This part sits at the head of a display model's post and carries the model's body. All positions are from the post's axis, x across and y fore and aft.

- Below: a polished stainless tube, 60 mm outside and 56 mm inside, ending 2 mm under the body's seat.
- Above: a flat aluminium block, 179 x 110 mm, with M5 threads at x = ±60, y = ±45.
- A 55.2 mm spigot hangs from the block into the tube.
- Four M4 cap screws, with 7 mm heads, enter the block from below at x = ±66, y = ±26. They must come out while the body stays on the post.
- Load: 100 N down, 439 mm aft of the axis.
- In plain view, indoors; three a year.

The load tips the body about the block's aft edge, 55 mm from the axis. The two forward M5 screws act at 100 mm and take 100 x 384/100 = 384 N, or 192 N each. A flat 6 mm plate carries that without ribs, so I laser-cut it from stainless 304, which welds to the post and polishes with it.

At 150 x 120 mm it leaves 15 mm from each M5 hole to the edges. Those holes are plain 5.5 mm, with the heads underneath.

The second pattern, 8 mm holes at 132 x 52 mm, lets the M4 heads and their key through, so those screws come out with the plate in place. They keep 5 mm of metal to the plate's ends.

The 60.4 mm bore takes the tube and goes right through, which leaves the way open for the spigot. The tube's end stays 2 mm below the seat, so the body rests on the plate alone.

The model, in build123d:

```python
"""Top plate."""

from build123d import *

PLAY = 0.2  # each side of the tube in the plate's bore
CLEAR = {3: 3.4, 4: 4.5, 5: 5.5, 6: 6.6}  # clearance holes, ISO 273 medium
POST_D = 60
PLATE_L, PLATE_W, PLATE_T, PLATE_R = 150, 120, 6, 4
PLATE_HOLES = (120, 90)
PLATE_BORE = POST_D + 2 * PLAY
ACCESS_D = 8
LEG_SCREWS = (132, 52)


def grid(size):
    """The four corners of a hole pattern."""
    return [(i * size[0] / 2, j * size[1] / 2) for i, j in ((-1, -1), (1, -1), (1, 1), (-1, 1))]


def post_plate():
    with BuildSketch() as plate:
        RectangleRounded(PLATE_L, PLATE_W, PLATE_R)
        Circle(PLATE_BORE / 2, mode=Mode.SUBTRACT)
    return plate.sketch


with BuildPart() as plate:
    extrude(post_plate(), amount=PLATE_T)
    with Locations(*grid(PLATE_HOLES)):
        Hole(CLEAR[5] / 2)
    with Locations(*grid(LEG_SCREWS)):  # ways to the M4 screws in the block above
        Hole(ACCESS_D / 2)

result = plate.part
```
